We need the wheel that drives a rubber-backed track belt on a robot that washes solar panels. The belt is T10, 100 mm wide, and needs 44 teeth here. A guide rib on its inside, 8 mm wide, reaches 5 mm below the pulley's tooth tips at the belt's middle. Nothing else keeps the belt on.

Measure from the belt's mid-plane, positive outward. A metal hub is ready: its barrel is 27.95 mm across and runs from -38 to +38. A flange on it, 70 mm across, runs from -12 to -4 and has six M5 threads on a 58 mm circle. The M5 × 16 screws come from outside, with heads 9.5 mm across.

Torque is 11 N m rated and 20 N m peak, either way, at 50 rpm. Water and grit get everywhere, from 0 to 50 °C. 400 a year.

Acetal barely swells in water, needs no coat and cuts cleanly. The blank is turned and bored, dished on the mill, then hobbed and topped to 138.2 mm. At 400 a year a hob suits better than a mould for a wheel this thick.

The rib runs in a groove 9 mm wide and 127.2 mm across, which leaves 0.5 mm on each side and under it.

An 8 mm web joins rim and centre in the belt's mid-plane, so the pull doesn't tilt the rim. On the flange's side the web is bare and lies flat on the flange. On the other side a 44 mm boss runs out to +38, so the barrel centres the wheel over 42 mm. The screw heads clear the boss by 2.2 mm.

The six web holes are 5.1 mm, close on the screws, as these carry the torque: 20 / 0.029 / 6 = 115 N each, over 5 × 8 mm, is 2.9 MPa.

CAD program (CadQuery, mm):

```python
"""Drive pulley. It is centred on the drive hub's barrel, and its web is screwed on the hub's flange."""

import math
import cadquery as cq

BELT_W = 100
RIB_H = 5
RIB_GROOVE = 9
PULLEY_TEETH, PULLEY_D = 44, 138.2
HOB_MODULE, HOB_SHIFT, HOB_BACKLASH = 3, 1, 1  # they generate the gap for a T10 tooth, 6.4 wide
RIM_D, HUB_D, HUB_W, WEB_W = 121, 44, 76, 8
BARREL_D = 28
HUB_PCD = 58
HUB_HOLES = 6
WEB_HOLE = 5.1
GROOVE_D = PULLEY_D - 2 * RIB_H - 1


def polar(r, degrees, centre=(0, 0)):
    return centre[0] + r * math.cos(math.radians(degrees)), centre[1] + r * math.sin(math.radians(degrees))


def tooth_gap():
    """One gap of a T10 pulley, as the hob leaves it."""
    pressure, pitch_r = math.radians(20), HOB_MODULE * PULLEY_TEETH / 2
    root, top = pitch_r + (HOB_SHIFT - 1.25) * HOB_MODULE, PULLEY_D / 2 + 1
    width = HOB_MODULE * (math.pi / 2 - 2 * HOB_SHIFT * math.tan(pressure)) + HOB_BACKLASH

    def flank(r, side):
        slope = math.acos(pitch_r * math.cos(pressure) / r)
        half = width / 2 / pitch_r + math.tan(slope) - slope - math.tan(pressure) + pressure
        return polar(r, side * math.degrees(half) + 180 / PULLEY_TEETH)

    return (
        cq.Workplane("XY")
        .moveTo(*flank(root, -1))
        .threePointArc(flank((root + top) / 2, -1), flank(top, -1))
        .lineTo(*flank(top, 1))
        .threePointArc(flank((root + top) / 2, 1), flank(root, 1))
        .close()
        .extrude(BELT_W / 2, both=True)
    )


WEB_SCREWS = [polar(HUB_PCD / 2, (k + 0.5) * 360 / HUB_HOLES) for k in range(HUB_HOLES)]

# The half section (radius, z): the hub stands on the upper side of the web only
profile = [
    (BARREL_D / 2, -WEB_W / 2),
    (BARREL_D / 2, HUB_W / 2),
    (HUB_D / 2, HUB_W / 2),
    (HUB_D / 2, WEB_W / 2),
    (RIM_D / 2, WEB_W / 2),
    (RIM_D / 2, BELT_W / 2),
    (PULLEY_D / 2, BELT_W / 2),
    (PULLEY_D / 2, RIB_GROOVE / 2),
    (GROOVE_D / 2, RIB_GROOVE / 2),
    (GROOVE_D / 2, -RIB_GROOVE / 2),
    (PULLEY_D / 2, -RIB_GROOVE / 2),
    (PULLEY_D / 2, -BELT_W / 2),
    (RIM_D / 2, -BELT_W / 2),
    (RIM_D / 2, -WEB_W / 2),
]
wheel = cq.Workplane("XZ").polyline(profile).close().revolve(360, (0, 0, 0), (0, 1, 0))

gap = tooth_gap().val()
gaps = cq.Workplane("XY").polarArray(0, 0, 360, PULLEY_TEETH).eachpoint(lambda loc: gap.moved(loc))
screw_holes = cq.Workplane("XY").pushPoints(WEB_SCREWS).circle(WEB_HOLE / 2).extrude(WEB_W, both=True)

result = wheel.cut(gaps).cut(screw_holes)
```
